A hoisted bucket hangs from a bail with two flat legs that slide up and down its end walls. Design what keeps one leg upright and close to the wall at the rim.

Take the wall's outer face and the leg's centre line as datums. The leg is 17.5 mm wide; its back is 5 mm and its front 11 mm from the wall, and it travels 39 mm. Your piece is fixed to a rim band 12 mm high whose face is 4 mm from the wall. The band has its own flush rivets, with 7 mm heads, on the centre line and 23 mm to either side.

It takes no hoisting load, only side thrust when the bail leans. The leg is a casting, and painted, so allow for scatter in and out. Grit and rain get in. 120 a year.

Side thrust alone needs little metal, so this is a strap of 2 mm DC01, laser cut and bent into a hat shape. It is 12 mm high to match the band, and 50 mm long.

The channel is 18.1 mm wide inside, which leaves 0.3 mm on each side of the leg: enough for paint, and tight enough to keep the bail upright. In front there is 0.75 mm, because the position of a cast leg varies more in that direction.

All four bends have a 1 mm inside radius, so the ears start close to the leg. One 3 mm rivet goes through each ear, 16.5 mm from the centre line. There it fits between the band's own rivets, and its head stays clear of the bend.

The model, in FreeCAD:

```python
"""Bail guide."""

import FreeCAD as App
import Part
from FreeCAD import Vector

TOP_T = 4
BAND_H = 12
GUIDE_T, GUIDE_R, GUIDE_X = 2, 1, 25  # no thicker, for its tight bends
SMALL_RIVET, RIVET_PLAY = 3, 0.2
GUIDE_RIVET_X = 16.5
PLAY, SPAN_PLAY = 0.3, 0.75  # between faces that move; on each face of the castings that span the body
LEG_W = 17.5
LEG_T = 6
LINK_T = 4
SMALL_HOLE = SMALL_RIVET + RIVET_PLAY
LEG_IN = PLAY + LINK_T + SPAN_PLAY
LEG_OUT = LEG_IN + LEG_T
FRONT = LEG_OUT + SPAN_PLAY  # inner face of the guide's front, from the wall


def mirrored(half):
    """Points, followed by their mirror images across x = 0."""
    return half + [(-x, *rest) for x, *rest in half[::-1]]


def fillet_bends(shape, points, radius):
    """Fillet the edges along Y whose midpoints lie at the (x, z) points."""
    mids = [Vector(x, 0, z) for x, z in points]
    edges = [
        e for e in shape.Edges
        if any(e.CenterOfMass.distanceToPoint(m) < 1e-4 for m in mids)
    ]
    return shape.makeFillet(radius, edges)


CHEEK = LEG_W / 2 + PLAY  # inner face of the cheeks
GUIDE = mirrored([
    (-CHEEK, FRONT),
    (-CHEEK, TOP_T),
    (-GUIDE_X, TOP_T),
    (-GUIDE_X, TOP_T + GUIDE_T),
    (-CHEEK - GUIDE_T, TOP_T + GUIDE_T),
    (-CHEEK - GUIDE_T, FRONT + GUIDE_T),
])

outline = Part.makePolygon([Vector(x, -BAND_H / 2, z) for x, z in GUIDE + GUIDE[:1]])
guide = Part.Face(outline).extrude(Vector(0, BAND_H, 0))

# insides of the bends, then their outsides
inside = mirrored([(-CHEEK, FRONT), (-CHEEK - GUIDE_T, TOP_T + GUIDE_T)])
outside = mirrored([(-CHEEK - GUIDE_T, FRONT + GUIDE_T), (-CHEEK, TOP_T)])
guide = fillet_bends(guide, inside, GUIDE_R)
guide = fillet_bends(guide, outside, GUIDE_R + GUIDE_T)

rivet_holes = [
    Part.makeCylinder(SMALL_HOLE / 2, FRONT, Vector(x, 0, 0))
    for x in (-GUIDE_RIVET_X, GUIDE_RIVET_X)
]

result = guide.cut(rivet_holes)
Part.show(result)
```
